- Shuts the gap between floor and suction mouth behind a robot vacuum's roller, so that air and dirt come in from the front.
- Datum: centre of a slot in the roller's guard; the robot mostly drives forward.
- The slot is 1.4 mm wide and 140.4 mm long, through plastic 1.7 mm thick.
- The guard's underside is 4 mm above a hard floor. On carpet it can sink to about 1.3 mm.
- The mouth is 140 mm wide and ends 5 mm ahead of the slot.
- It drags over grit, wet floors and sills of 20 mm at 0.3 m/s, and sometimes in reverse.
- The owner may replace it, with no tools.
- 60,000 a year.

The same section serves over the whole width, so I extrude it in EPDM and cut it to 140 mm. EPDM stays soft, and wet floors don't harm it.

- **Lip:** it hangs 3.8 mm below the guard and stops 0.2 mm above a hard floor. The leak falls from 4 × 140 = 560 mm² to 28 mm², without constant drag. It slopes to the rear and thins, measured level, from about 1.8 mm at the root to 0.7 mm at the tip, so a sill or deep carpet folds it back under the guard.
- **Foot:** a flange 5.4 mm wide lies against the guard's underside. It covers the slot and keeps the lip from rocking.
- **Barb:** a neck 1.3 mm wide fills the slot. Above it a head 2.3 mm wide, tapered to 0.8 mm, is pushed through by hand and grips behind the plastic. A firm pull takes it out again.

The part in build123d (millimetres):

```python
"""Scraper. A trailing rubber lip that closes the mouth to the floor and folds over a sill; its barbed back is pressed through the guard.
Origin: on the hard floor, midway across the mouth and 48 mm ahead of the slot's centre; y points to the robot's rear, z up. The guard's underside is at z = 4."""

from build123d import *

DRAFT = 1
GUARD_Z = 4
GUARD_FLOOR = 1.7
MOUTH_HALF = 70
SCRAPER_Y = 48
PLANES = {"x": Plane.YZ, "y": Plane.XZ, "z": Plane.XY}


def poly(points, r=0):
    area = sum(a[0] * b[1] - a[1] * b[0] for a, b in zip(points, [*points[1:], points[0]]))
    with BuildSketch() as s:
        Polygon(*(points if area > 0 else points[::-1]), align=None)
        if r:
            fillet(s.vertices(), r)
    return s.sketch


def prism(sketches, start, end, draft=DRAFT, along="z"):
    """Sketches extruded along an axis from start to end, narrowing by the draft as they go."""
    way = -1 if along == "y" else 1
    base, run, solids = PLANES[along].offset(way * start), PLANES[along].z_dir * way * (end - start), []
    for sketch in sketches if isinstance(sketches, list) else [sketches]:
        for face in sketch.faces():
            solid = Solid.extrude(base * face, run)
            if draft:
                flanks = [f for f in solid.faces() if abs(f.normal_at().dot(base.z_dir)) < 0.5]
                solid = solid.draft(flanks, Plane(base.origin, z_dir=run), draft)
            solids.append(solid)
    return solids


def pad(sketches, start, end, draft=DRAFT, along="z"):
    add(prism(sketches, start, end, draft, along))


SCRAPER_SECTION = [(SCRAPER_Y + y, GUARD_Z + z) for y, z in ((-2.4, 0), (-2.4, -0.6), (1, -3.8), (1.7, -3.8), (-0.2, -1), (3, -1), (3, 0), (0.65, 0), (0.65, GUARD_FLOOR), (1.15, GUARD_FLOOR),
                                                             (0.4, GUARD_FLOOR + 1.3), (-0.4, GUARD_FLOOR + 1.3), (-1.15, GUARD_FLOOR), (-0.65, GUARD_FLOOR), (-0.65, 0))]

with BuildPart() as p:
    pad(poly(SCRAPER_SECTION), -MOUTH_HALF, MOUTH_HALF, 0, "x")

result = p.part
```
